A corner cabinet has two 6 mm plywood backs at 90 degrees to each other, and this upright joins them where they would meet. Take its front face as datum: the backs' inner faces would cross 40 mm behind it and the room's corner lies 48 mm behind it, and a 5 mm lamp cord in a screwed clip 8 mm deep must run up between the upright and the wall. Four 18 mm plywood decks end 6 mm behind the front face, with undersides 97, 420, 788 and 1,831 mm above the floor and about 75 N on each rear edge, and two glass shelves rest on pairs of 5 mm pins 40 mm apart, at 1,141 and 1,486 mm, with 64 mm of adjustment each way. It stands on a 3 mm glide; 100 a year are built.

Cutting the corner off leaves the cord its passage. A 19 mm cherry board, 80 mm wide at the front, has both edges ripped at 45 degrees, so each back lies flat on a bevel 27 mm wide and screws into it. The rear is 42 mm wide, and 29 mm stays free between it and the room's corner, enough for the clip.

Housings 6 mm deep and 18.2 high carry the decks. One 4 x 35 screw from behind pulls each deck in and reaches 22 mm into the plywood. The board runs 20 mm above the top deck; ending level with it would turn the highest housing into an open notch.

Pin holes are 5 mm across and 10 deep, five to a shelf on each side at 32 mm pitch, drilled 3 mm below the glass to suit the pin's flat.

The housings are routed, and the screw holes are drilled from behind in a jig.

The part in CadQuery (millimetres):

```python
"""Spine."""

from math import sqrt
import cadquery as cq

FACE = 392
RETURN_W = 105
BOARD, PLY, BACK_T = 19, 18, 6  # solid stock, decks, backs
HOUSING, BACK_REBATE, FIT = 6, 13, 0.2
SPINE_W = 80
SPINE_HORN = 20
BACK_W = 616
BACK_SCREW_Z = 55
BACK_SCREW_PITCH = 220
GLIDE_L, GLIDE_H = 40, 3
UPPER, LOWER = (799, 1838), (108, 747)  # lower and upper edge
OVERLAP = 7
GLASS_Z = (1141, 1486)
SHELF_Z = 420
PIN_D = 5
PIN_DEPTH = 10
PIN_FLAT = 3
PIN_PITCH = 32
PIN_HOLES = 5
PIN_X = 20
CLIP_Z = 1750
SMALL = (3, 16)
MEDIUM = (3, 20)
LARGE = (4, 35)
DIAGONAL = sqrt(0.5)
BOTTOM_RAIL, WAIST_RAIL, HEAD_Z = (GLIDE_H, LOWER[0] + OVERLAP), (LOWER[1] - OVERLAP, UPPER[0] + OVERLAP), UPPER[1] - OVERLAP
LEVELS = (BOTTOM_RAIL[1] - PLY, SHELF_Z, WAIST_RAIL[1] - PLY, HEAD_Z)  # undersides of bottom, shelf, deck and top
TOP_Z = HEAD_Z + PLY
SPINE = [(-SPINE_W / 2, 0), (SPINE_W / 2, 0), (SPINE_W / 2 - BOARD, BOARD), (BOARD - SPINE_W / 2, BOARD)]

# back screw heads, on the outer faces of the backs
BACK_SCREW_X = FACE + (RETURN_W - (BOARD - BACK_REBATE) - BACK_W + BACK_REBATE / 2) * DIAGONAL
BACK_SCREW_Y = SPINE_W / 2 + BACK_T / DIAGONAL - BACK_SCREW_X

PIN_PLACES = [(x, z - PIN_FLAT + (k - PIN_HOLES // 2) * PIN_PITCH)
              for z in GLASS_Z for k in range(PIN_HOLES) for x in (-PIN_X, PIN_X)]


def pilots(body, plane, places, screw):
    """Pilot holes from places on a plane that faces the screw heads."""
    return (
        body.copyWorkplane(cq.Workplane(plane))
        .pushPoints(places)
        .hole(round(0.7 * screw[0], 1), screw[1] + 1)
    )


spine = (
    cq.Workplane("XY", origin=(0, 0, GLIDE_H))
    .polyline(SPINE)
    .close()
    .extrude(TOP_Z + SPINE_HORN - GLIDE_H)
)

# housings for the decks
for z in LEVELS:
    spine = spine.cut(
        cq.Workplane("XY", origin=(0, 0, z))
        .box(2 * SPINE_W, HOUSING, PLY + FIT, centered=(True, False, False))
    )

# shelf pins, from the front
spine = (
    spine.copyWorkplane(cq.Workplane("XZ"))
    .pushPoints(PIN_PLACES)
    .hole(PIN_D, PIN_DEPTH)
)

# glide, from below
spine = pilots(
    spine,
    cq.Plane.named("YX", origin=(0, BOARD / 2, GLIDE_H - 2)),
    [(0, -GLIDE_L / 4), (0, GLIDE_L / 4)],
    SMALL,
)

# clip, from the rear
spine = pilots(spine, cq.Plane.named("ZX", origin=(0, BOARD + 2, 0)), [(CLIP_Z, 11)], SMALL)

# deck screws, from the rear
spine = (
    spine.copyWorkplane(cq.Workplane("ZX", origin=(0, BOARD, 0)))
    .pushPoints([(z + PLY / 2, 0) for z in LEVELS])
    .cskHole(LARGE[0] + 0.2, 2 * LARGE[0], 90, LARGE[1])
)

# back screws, square to the mitred sides
for side in (-1, 1):
    spine = pilots(
        spine,
        cq.Plane(
            origin=(side * BACK_SCREW_X, BACK_SCREW_Y, 0),
            xDir=(0, 0, 1),
            normal=(side * DIAGONAL, DIAGONAL, 0),
        ),
        [(z, 0) for z in range(BACK_SCREW_Z, HEAD_Z, BACK_SCREW_PITCH)],
        MEDIUM,
    )

result = spine
```
